- Carries the front edge of the electronics and battery deck in a small robot, between its two front posts.
- Datum: the robot's middle line, on the screw line. All screws are M3 and horizontal, on one level.
- Posts: screws at ±115 mm.
- Three deck brackets, each with two screws: at −95 and −75, −5 and 15, 75 and 95 mm.
- Load: 30 N downwards in a jolt, shared by the brackets.
- Room: a gear turns from 123 mm outwards on one side.
- Students will move brackets and add fittings between runs.
- One robot a year.

The load acts downwards and all the screws are horizontal, so a flat strip on edge is enough. I cut it by laser from 1 mm steel and paint it.

It is 10 mm high. At a 4 mm hole its section modulus is (10³ − 4³) / (12 × 5) = 15.6 mm³. With 10 N on each bracket over the 230 mm span, the greatest moment is about 870 N·mm, or 56 MPa, well inside mild steel's yield.

All the screw positions fit one 10 mm pitch, so there are 24 holes from −115 to 115 mm, and a bracket can move along in 10 mm steps. The strip ends 5 mm beyond the last holes, at ±120 mm, which keeps it 3 mm from the gear. Its ends are rounded to 3.5 mm.

CAD program (FreeCAD, mm):

```python
"""Cross strip."""

import FreeCAD as App
import Part
from FreeCAD import Vector

PITCH = 10
HOLE = 4
STEEL = 1
STRIP_W = 10
CORNER_R = 3.5


def row(count, middle=0):
    return [middle + (k - (count - 1) / 2) * PITCH for k in range(count)]


count = 24

strip = Part.makeBox(count * PITCH, STRIP_W, STEEL,
                     Vector(-count * PITCH / 2, -STRIP_W / 2, 0))
corners = [e for e in strip.Edges
           if abs(e.BoundBox.ZLength - STEEL) < 1e-4]
strip = strip.makeFillet(CORNER_R, corners)

holes = [Part.makeCylinder(HOLE / 2, STEEL + 2, Vector(x, 0, -1))
         for x in row(count)]

result = strip.cut(holes)
Part.show(result)
```
